Design the plate that carries the controller of a small teaching robot above its wheels, 2,000 a year, with no money for a dedicated tool. Measured from its centre with x forward, it rests on M3 standoffs at (±27, ±27) and carries the controller's M3 standoffs at (-17.1, -22.7), (-16.1, 25.6), (34.9, -17.6) and (34.9, 10.4); four motor leads with 2.9 mm collars and a battery plug 6 mm wide come up near (-36, 0), and four sensor wires with 2.5 mm square plugs near (36, 0). It must bear 50 N from a hand in its middle, offer places for a few M3 modules, and stay inside a 120 mm circle.

A flat plate needs only a laser, so I cut a 100 mm disc from 2 mm acrylic.

The wires and their plugs pass through 16 mm holes at the front and rear; a third lies in the middle. The front hole is shifted 1.2 mm to the right. On the centre line it would leave a web of only 0.9 mm beside the controller's standoff hole at (34.9, 10.4); now the web is 2 mm.

The worst section runs through all three holes, where 52 mm of the width is left. A 50 N load in the middle of the 54 mm span gives 50 x 54 / 4 = 675 N mm, and 675 / (52 x 2² / 6) = 19 MPa. Acrylic breaks at about 65 MPa, which leaves room for the stress rise at the holes' edges.

The frame's screws get 3.5 mm holes and the controller's 3.2 mm. Four more M3 holes at (±27, ±37.5) take modules. There are also two slots of 34.5 x 5.5 mm.

CAD program (FreeCAD, mm):

```python
"""Upper deck."""

import FreeCAD as App
import Part
from FreeCAD import Vector

MOTOR_H = 10
TYRE_D = 42
AXLE_Z = TYRE_D / 2
DECK_D, DECK_T = 100, 2
POST_L = 28
SHORT_POST_L = 10
M3_HOLE = 3.5
GRID_MID = 27
GRID_OUT = 37.5
CABLE_HOLE_D, CABLE_HOLE_X = 16, 36
FRONT_HOLE_Y = -1.2  # leaves a web of one thickness beside the controller's standoff
SLOT_L, SLOT_W, SLOT_X, SLOT_Y = 34.5, 5.5, 4.2, 30
LOWER_TOP = AXLE_Z - MOTOR_H / 2
UPPER_Z = LOWER_TOP + POST_L
UPPER_TOP = UPPER_Z + DECK_T
BOARD_HOLE_D = 3.2
BOARD_AT = (-31.1, -25.2, UPPER_TOP + SHORT_POST_L)
BOARD_HOLES = [(14, 2.5), (15, 50.8), (66, 7.6), (66, 35.6)]  # from the controller's rear right corner; the second's x is 15.24 on an Arduino Uno, where the screw head would meet the controller's socket strip


def mirrored(x, y):
    return [(sx * x, sy * y) for sx in (1, -1) for sy in (1, -1)]


def moved(at, places):
    return [(at[0] + x, at[1] + y) for x, y in places]


def slot(x, y):
    r = SLOT_W / 2
    h = SLOT_L / 2 - r
    a, b = Vector(x - h, y - r, 0), Vector(x + h, y - r, 0)
    c, d = Vector(x + h, y + r, 0), Vector(x - h, y + r, 0)
    wire = Part.Wire([
        Part.LineSegment(a, b).toShape(),
        Part.Arc(b, Vector(x + h + r, y, 0), c).toShape(),
        Part.LineSegment(c, d).toShape(),
        Part.Arc(d, Vector(x - h - r, y, 0), a).toShape(),
    ])
    return Part.Face(wire).extrude(Vector(0, 0, DECK_T))


POSTS = mirrored(GRID_MID, GRID_MID)
SHORT_POSTS = moved(BOARD_AT, BOARD_HOLES)
UPPER_HOLES = [
    (M3_HOLE, POSTS + mirrored(GRID_MID, GRID_OUT)),
    (BOARD_HOLE_D, SHORT_POSTS),
    (CABLE_HOLE_D, [(-CABLE_HOLE_X, 0), (0, 0), (CABLE_HOLE_X, FRONT_HOLE_Y)]),
]

deck = Part.makeCylinder(DECK_D / 2, DECK_T)
cuts = [slot(SLOT_X, SLOT_Y), slot(SLOT_X, -SLOT_Y)]
for d, places in UPPER_HOLES:
    for x, y in places:
        cuts.append(Part.makeCylinder(d / 2, DECK_T, Vector(x, y, 0)))

result = deck.cut(cuts)
Part.show(result)
```
